Where chain runs on and off the sheave of a lever hoist, a roller on each side keeps the links from climbing out of their pockets. Its axis lies 64.4 mm from the sheave's, and it turns in 14 mm holes in two 6 mm plates that stand 48 mm apart; the sheave has a radius of 45 mm, and beside one of the rollers a 14 mm bolt stands 24.6 mm from its axis. Flat links, 33 mm wide, pass with their outer ends 19.9 mm from that axis, upright links of 10 mm wire, seated on the sheave, come as near as 8.7 mm, the roller takes knocks and the slack chain's weight but no lifting load, rain and grit get in, and 12,000 are needed yearly.

Flat and upright links pass in turn, so the roller needs two diameters. Its 33 mm barrel stands at least 3.4 mm off the flat links and stops them before they can leave their pockets. It also clears the sheave by 2.9 mm and the neighbouring bolt by 1.1 mm, which leaves little room for a thicker one.

A groove in the middle lets the upright links through. It is 13 mm wide for 10 mm wire, and its 14 mm core stays 1.7 mm away from them while they are seated. The barrel is 42 mm long and so supports the full width of a flat link.

At each end a 19 mm boss keeps the barrel off the plate, with a gap of 0.3 mm. The 13.8 mm journals run directly in the plates and end just inside the outer faces, so nothing outside catches on them.

All of this is round, so it is turned. 42CrMo4, hardened, resists dents from the links, and zinc plating resists the rain.

The model, in FreeCAD:

```python
"""Guide roller."""

import FreeCAD as App
import Part
from FreeCAD import Vector

PLAY = 0.3
SHEAVE_GROOVE_W = 13
PLATE_T = 6
INNER_Z = 24
OUTER_Z = INNER_Z + PLATE_T
ROLLER_R, ROLLER_L, ROLLER_CORE, ROLLER_PIN, ROLLER_BOSS = 16.5, 42, 14, 14, 19


def turned(profile):
    """A round body about z from corners (r, z)."""
    points = [Vector(r, 0, z) for r, z in profile]
    face = Part.Face(Part.makePolygon(points + points[:1]))
    return face.revolve(Vector(0, 0, 0), Vector(0, 0, 1), 360)


def both_ends(half):
    return [(r, -z) for r, z in half[::-1]] + half


ROLLER = both_ends([(ROLLER_CORE / 2, SHEAVE_GROOVE_W / 2), (ROLLER_R, SHEAVE_GROOVE_W / 2),
                    (ROLLER_R, ROLLER_L / 2 - 1), (ROLLER_R - 1, ROLLER_L / 2), (ROLLER_BOSS / 2, ROLLER_L / 2), (ROLLER_BOSS / 2, INNER_Z - PLAY),
                    (ROLLER_PIN / 2 - 0.1, INNER_Z - PLAY), (ROLLER_PIN / 2 - 0.1, OUTER_Z - 1), (ROLLER_PIN / 2 - 0.6, OUTER_Z - 0.5), (0, OUTER_Z - 0.5)])

result = turned(ROLLER)
Part.show(result)
```
